Under a rover's battery pack, 37 mm long, 68 mm wide and 98 g, lies a pad that keeps it off four screw heads in the flat floor and stops it from sliding when a strap pulls it down. Measured from the pack's middle, the heads stand 13 mm ahead and 3 mm behind, 22.2 mm to each side, on 7 mm washers, and rise 2.15 mm in all; the 16 mm wide strap passes through the floor just ahead of the pack and just behind it. The pack's flat underside is 18 mm long, there are 35 mm between floor and deck for the 19 mm pack and its leads, less 5.4 mm where two screws end below the deck, 10.3 and 11.5 mm behind the pack's middle and 24.2 mm out, one on each side, and one pad a year is needed for this indoor machine.

A battery sleeve must not rub on screw heads, so the pad has to stand well above their 2.15 mm even when the strap squeezes it. I take 5 mm rubber sheet, which leaves 2.85 mm. The pack's top is then 24 mm above the floor, with 11 mm left under the deck for its leads. Under the two screw ends only 5.6 mm are left, which the pack clears, but its leads must lie ahead of them.

Rubber grips both the sleeve and the floor. A hard spacer would need a rim to keep the pack in place.

The washers leave 37.5 mm between them. A width of 34 mm fits in with 1.7 mm to spare on each side, so the pad needs no holes. Along the rover it is 30 mm long, more than the pack's 18 mm flat, and it ends 3.5 mm short of the pack at both ends, clear of the strap. It is a plain rectangle with 2 mm corners, cut from sheet and glued to the floor, so it stays put when the pack is changed.

The model, in CadQuery:

```python
"""Battery pad."""

import cadquery as cq

PACK_PAD = (30, 34, 5)  # length, width and thickness; keeps the pack off the screw heads in the floor

result = (
    cq.Workplane("XY")
    .box(*PACK_PAD, centered=(True, True, False))
    .edges("|Z")
    .fillet(2)
)
```
